The cushion of a gym machine's seat is glued to a flat plywood board and covered in 1 mm vinyl-coated fabric. The board tapers from 320 mm wide at the back to 145 mm at the front over a length of 290 mm, with 25 mm corner radii, so that the thighs can spread around a post. The cover has a top panel and a side band, whose seam runs level around the cushion 31 mm above the board. Users weigh up to 150 kg, sit for a few minutes at a time, and slide on and off from the side. 300 cushions are needed a year.

Spread over the board's area, 1500 N is a mean pressure of about 22 kPa, with more under the sit bones. The cushion is 42 mm of moulded foam over the rigid board. Common upholstery foam, which takes 4 to 6 kPa at 40% compression, would bottom out there. The order therefore asks for a firm polyurethane foam, moulded to 22 kPa at 40% compression, which the mean pressure squeezes from 42 to about 25 mm.

Its outline follows the board, so the side band runs straight down to the edge and under. The sides are upright for the first 31 mm, up to the cover's seam. Above it an 11 mm crown leans in by 15° and its top edge is rounded by 11 mm. The top panel can then be pulled tight over a curve, and the user slides across a soft edge instead of a corner.

Moulding gives every cushion the same crown, which hand-trimmed block foam wouldn't, so one cover pattern fits all. The flat underside is the mould's parting face and the glue face. The upright sides need no draft, because the foam gives as it is pulled out.

CAD program (CadQuery, mm):

```python
"""Seat foam. z = 0 is the underside of the 18 mm board, and the seat's front is toward +y."""

import cadquery as cq

SEAT_WIDE, SEAT_NARROW, SEAT_L, SEAT_R, SEAT_SHIFT = 320, 145, 290, 25, 30
BOARD_T = 18
FOAM_T = 42  # firm polyurethane, 22 kPa at 40% compression
CROWN_H = 11
CROWN_LEAN = 15
SEAM_Z = BOARD_T + FOAM_T - CROWN_H


def seat_outline():
    half = [(SEAT_WIDE / 2, SEAT_SHIFT - SEAT_L / 2), (SEAT_NARROW / 2, SEAT_SHIFT + SEAT_L / 2)]
    points = [*half, *((-x, y) for x, y in reversed(half))]
    return cq.Sketch().polygon([*points, points[0]]).vertices().fillet(SEAT_R).reset()


outline = seat_outline()

crown = (
    cq.Workplane("XY", origin=(0, 0, SEAM_Z))
    .placeSketch(outline)
    .extrude(CROWN_H, taper=CROWN_LEAN)
    .faces(">Z")
    .edges()
    .fillet(CROWN_H)
)

result = (
    cq.Workplane("XY", origin=(0, 0, BOARD_T))
    .placeSketch(outline)
    .extrude(SEAM_Z - BOARD_T)
    .union(crown)
)
```
